A milling head must slide vertically by 100 mm and be re-bolted at 0°, 90° and 180°. Design its base plate. Datum: front face, mid-width, at the carriage's mid-height with the slide down; x right, z up.

Rear: the carriage's 60° dovetail, 20 mm high, 284 mm long, 178 mm wide over sharp corners, its face 20 mm behind the datum. A gib goes on the left, 8 mm across the plate's width and so 6.9 mm thick. A 22 mm lifting peg sits at z −62.

Front: the clamp has M10 screws at x ±76, z 118 and 4, an 8 mm dowel at (−78, 21), and a 28 mm pivot at z 42. The pivot has a groove 10 mm behind the datum, by which it must be kept in. The clamp turns anticlockwise.

The 200 mm cutter's axis runs 92 mm in front. Drawn back, the part of it that reaches behind the datum starts 108 mm from the pivot.

The head weighs 60 kg; the cut adds 2000 N. Chips, oil. 40 a year.

The plate is 220 × 272 × 39 mm: a 20 mm web for threads and pivot, and 19 mm lips around the dovetail. With the slide 100 mm up, 183 mm still overlap the carriage. C45 serves as both slideway and threaded plate.

The pivot is the centre of the hole pattern. The upper screws lie 76 mm above it and 76 mm to each side, so they fall on shared corners as the clamp turns. Ten M10 holes serve three positions instead of twelve. They run through the web onto the slideway, and with the clamp upright the three at z −34 would let chips in between the sliding faces. So M10 × 16 set screws close the six free holes, sunk 2 mm below both faces and held by removable thread lock, as they have nothing to tighten against. Each time the clamp is turned, they come out of the holes that it needs and go into those that it leaves, with fresh thread lock. Each position has its own dowel hole. An M8 screw from the top edge stands in the pivot's groove.

The cutter reaches 8 mm behind the front face. A recess 10 mm deep and 92 mm wide clears it when upright. At 90° it sits beside the right edge, which therefore has a 6 mm chamfer; the left has 2 mm.

Four M10 screws set the gib from the left, and the middle two lock the slide. With the slide up, the top one stands 52 mm above the carriage, so the outer two only take up play and are set with the slide down. The flame-cut blank is milled while held by waste margins at both sides, which come off last.

CAD program (CadQuery, mm):

```python
"""Head plate."""

import math
import cadquery as cq

PITCH = {3: 0.5, 4: 0.7, 5: 0.8, 6: 1, 8: 1.25, 10: 1.5, 12: 1.75, 16: 2}
TAP_DRILL = {3: 2.5, 4: 3.3, 5: 4.2, 6: 5, 8: 6.8, 10: 8.5, 12: 10.2, 16: 14}
CLEAR = {3: 3.4, 4: 4.5, 5: 5.5, 6: 6.6, 8: 9, 10: 11, 12: 13.5}
COUNTERBORE = {4: 8, 5: 9.5, 6: 11, 8: 14, 12: 20}
RUN_OUT = 3  # pitches drilled beyond a blind thread
POINT = 0.3  # a drill's point, in diameters
LEAD_IN = 0.5
DOWEL_ROOM = 2
DOVE_HALF, DOVE_H, DOVE_ANGLE, DOVE_LAND, DOVE_PLAY = 89, 20, 60, 1, 0.04
DOVE_RUN = 1 / math.tan(math.radians(DOVE_ANGLE))
STOP_Z = -62
STOP_D = 22
HEAD_W, HEAD_H, HEAD_Z, HEAD_WEB, HEAD_T, HEAD_EDGE = 220, 272, -5, 20, 39, 2
HEAD_RELIEF = 6  # chamfer on its right edge: room for the drawn-back cutter when the head is turned by 90 degrees
GIB_T = 8
GIB_GAP = 0.2
GIB_Y, GIB_Z = HEAD_WEB + DOVE_H / 2, [HEAD_Z + 66 * k for k in (-1.5, -0.5, 0.5, 1.5)]
SIDE_Z = (106, -2, -16, -122)  # spare tapped holes, for a chip guard or a hose clip
SCOOP_W, SCOOP_TOP, SCOOP_DEEP, SCOOP_R = 92, -44, 10, 11  # room for the raised cutter
REACH = 92
CLAMP_Z = 61
CLAMP_SCREWS = [(x, z) for x in (-76, 76) for z in (-57, 57)]
DOWEL_AT = (-78, -40)
DOWEL_D = 8
DOWEL_L = 20
PILOT_D = 28
KEY_DROP = 19  # below the clamp's middle, so that the flange stays on the head plate as it turns
KEY_Z = CLAMP_Z - KEY_DROP
KEEP_Y = (REACH - 26, REACH + HEAD_WEB / 2)
KEEP_ROOT = 20
KEEP_L, KEEP_THREAD, KEEP_TIP = (40, 70), 20, KEEP_ROOT / 2 + 0.5  # the M8 screws that stand in the pivot's two grooves, one from the clamp and one from this plate
DOWN = (0, 0, -1)
RIGHT = (1, 0, 0)
BACK = (0, 1, 0)


def at_y(points, y):
    return [(x, y, z) for x, z in points]


def holes(body, points, way, *steps, lead=0, pointed=False):
    """Sinks a hole of (diameter, depth) steps from each point into the body."""
    outline, top = ([(steps[0][0] / 2 + lead, 0)] if lead else []), lead
    for d, depth in steps:
        outline += [(d / 2, top), (d / 2, depth)]
        top = depth
    outline += [(0, top + pointed * POINT * steps[-1][0]), (0, 0)]
    tool = cq.Workplane("XZ").polyline(outline).close().revolve(360, (0, 0), (0, 1)).val()
    for p in points:
        body = body.cut(tool.moved(cq.Location(cq.Plane(origin=p, normal=way))))
    return body


def blind_taps(body, points, way, size, depth):
    return holes(body, points, way, (size, depth), (TAP_DRILL[size], depth + RUN_OUT * PITCH[size]), pointed=True)


def blind_dowel_holes(body, points, way, d, depth):
    """Reamed holes for dowels that go in so deep."""
    return holes(body, points, way, (d, depth + DOWEL_ROOM), pointed=True)


WAY_X = (-DOVE_HALF - GIB_T - GIB_GAP, DOVE_HALF + DOVE_PLAY)  # the dovetail's corners at its floor
WAY_LIP = (HEAD_T - HEAD_WEB) * DOVE_RUN - DOVE_LAND  # how far its lips overhang
HEAD_TOP, HEAD_BOTTOM = HEAD_Z + HEAD_H / 2, HEAD_Z - HEAD_H / 2


def indexed(points):
    """Where points of the clamp's flange fall on the head plate, with the clamp at 0, 90 and 180 degrees."""
    about = [(x, z + KEY_DROP) for x, z in points]
    return sorted({(u, KEY_Z + w) for x, z in about for u, w in ((x, z), (-z, x), (-x, -z))})


def keeper_hole(reach, length):
    """Diameters and depths of the hole for a screw that stands in a groove of the pivot, from a face so far from the pivot's axis."""
    return [(COUNTERBORE[8], reach - KEEP_TIP - length), (CLEAR[8], reach - PILOT_D / 2 - KEEP_THREAD), (8, reach)]


HEAD_TAPS, HEAD_DOWELS = indexed(CLAMP_SCREWS), indexed([DOWEL_AT])
HEAD_KEEPER, HEAD_KEEPER_HOLE = (0, KEEP_Y[1] - REACH, HEAD_TOP), keeper_hole(HEAD_TOP - KEY_Z, KEEP_L[1])

knee = HEAD_WEB + WAY_LIP / DOVE_RUN
plate = (
    cq.Workplane("XY", origin=(0, 0, HEAD_BOTTOM))
    .polyline([
        (-HEAD_W / 2 + HEAD_EDGE, 0),
        (HEAD_W / 2 - HEAD_RELIEF, 0),
        (HEAD_W / 2, HEAD_RELIEF),
        (HEAD_W / 2, HEAD_T),
        (WAY_X[1] - WAY_LIP, HEAD_T),
        (WAY_X[1] - WAY_LIP, knee),
        (WAY_X[1], HEAD_WEB),
        (WAY_X[0], HEAD_WEB),
        (WAY_X[0] + WAY_LIP, knee),
        (WAY_X[0] + WAY_LIP, HEAD_T),
        (-HEAD_W / 2, HEAD_T),
        (-HEAD_W / 2, HEAD_EDGE),
    ])
    .close()
    .extrude(HEAD_H)
)
scoop = (
    cq.Workplane("XZ", origin=(0, 0, HEAD_BOTTOM))
    .rect(SCOOP_W, 2 * (SCOOP_TOP - HEAD_BOTTOM))
    .extrude(-SCOOP_DEEP)
    .edges("|Y")
    .fillet(SCOOP_R)
)
plate = plate.cut(scoop)
plate = holes(plate, at_y(HEAD_TAPS, 0), BACK, (10, HEAD_WEB))  # M10 x 16 set screws close the six that the clamp leaves free
plate = blind_dowel_holes(plate, at_y(HEAD_DOWELS, 0), BACK, DOWEL_D, DOWEL_L / 2)
plate = holes(plate, [(0, 0, KEY_Z)], BACK, (PILOT_D, HEAD_WEB), lead=LEAD_IN)
plate = holes(plate, [HEAD_KEEPER], DOWN, *HEAD_KEEPER_HOLE)
plate = holes(plate, [(0, SCOOP_DEEP, STOP_Z)], BACK, (STOP_D, HEAD_WEB - SCOOP_DEEP), lead=LEAD_IN)
plate = holes(plate, [(-HEAD_W / 2, GIB_Y, z) for z in GIB_Z], RIGHT, (10, HEAD_W / 2 - DOVE_HALF + DOVE_H))
plate = blind_taps(plate, [(-HEAD_W / 2, HEAD_WEB / 2, z) for z in SIDE_Z], RIGHT, 6, 10)

result = plate
```
